Where a servo's lead leaves its plastic case, it has to be sealed against dust and held against tugs. Heights are from the floor of the slot in the case wall.
- Slot: 7.7 mm wide, closed from above at 2.35 when the case is screwed together.
- Above its middle, a pocket 4.6 mm wide continues up to 3.95.
- The passage is 2.15 mm long from the case's outer face to the inside. The outer 1.2 mm is wall; behind it is a recess 10.4 mm wide.
- Lead: three round cores of 1.2 mm, side by side at 1.25 mm pitch, centred at 1.2. The part is threaded on before the plug is fitted.
- Indoor use, -20 to 60 C.
- 50,000 a year.

Closing the case can do the gripping, so no clamp is needed. I mould the block from soft TPE and make it taller than its space: 2.67 mm at the shoulders for a 2.35 mm slot, and 4.49 mm at the tongue for 3.95 mm. The case screws take 12 percent off that height and press the rubber on to the cores.

The lead's way has the outline of the cores: three circles of 1.2 mm at 1.25 mm pitch, joined by a slit 0.2 mm high. It is the size of the cores, so the squeeze goes into grip at once. A single blade in the mould, cut to that shape, forms it.

A plain flat slot, 3.7 x 1.2 mm, would not keep dust out. Round cores in a flat slot leave four valleys between them, each (1.25 x 1.2 - 3.14 x 0.6²) / 2 = 0.18 mm², and a squeeze of 12 percent does not press the rubber to the bottom of them. Here the rubber is moulded into the valleys. Between two cores only the slit is left, 0.05 x 0.2 = 0.01 mm², and the squeeze has no more than that to close.

Against a pull from outside, two ears widen the inner end to 10 mm and bear on the back of the wall. They are 0.95 mm thick, the length left behind the 1.2 mm wall. The tongue is 4.4 mm wide and fills the pocket above the slot. Chamfers of 0.3 mm help the block into place.

The part in CadQuery (millimetres):

```python
"""Grommet. z = 0 is its inner face, and y = 0 its sole; it is drawn as moulded, before the case squeezes it"""

import cadquery as cq

LOW_SEAM = 3.6
WALL = 1.2
FIT = 0.1
LIP = 0.85
HOOD_W = 7.7
SLOT_LOW = 1.25
CORE_OD, CORE_PITCH, LEAD_Z = 1.2, 1.25, 2.45  # 26 AWG
CORE_SLIT = 0.2  # joins the holes of the three cores, so that one blade forms them
GROMMET_T, EAR_W, EAR_T, TONGUE_W, TONGUE_TOP = WALL + FIT + LIP, 10, 0.95, 4.4, 5.2
SQUEEZE = 0.12  # the case screws take this share off the grommet's height, so that it grips the lead

shoulder, top = ((z - SLOT_LOW) / (1 - SQUEEZE) for z in (LOW_SEAM, TONGUE_TOP))
hood = (
    cq.Workplane("XY")
    .box(HOOD_W, shoulder, GROMMET_T, centered=(True, False, False))
    .edges("|Z and <Y")
    .chamfer(0.3)
)
tongue = (
    cq.Workplane("XY")
    .box(TONGUE_W, top, GROMMET_T, centered=(True, False, False))
    .edges("|Z and >Y")
    .chamfer(0.3)
)
ears = (
    cq.Workplane("XY")
    .box(EAR_W, LOW_SEAM - SLOT_LOW, EAR_T, centered=(True, False, False))
    .edges("|Z and <Y")
    .chamfer(0.3)
)
cores = (
    cq.Workplane("XY", origin=(0, LEAD_Z - SLOT_LOW, 0))
    .rect(2 * CORE_PITCH, CORE_SLIT)
    .extrude(GROMMET_T)
    .rarray(CORE_PITCH, 1, 3, 1)
    .circle(CORE_OD / 2)
    .extrude(GROMMET_T)
)
grommet = hood.union(tongue).union(ears).cut(cores)

result = grommet
```
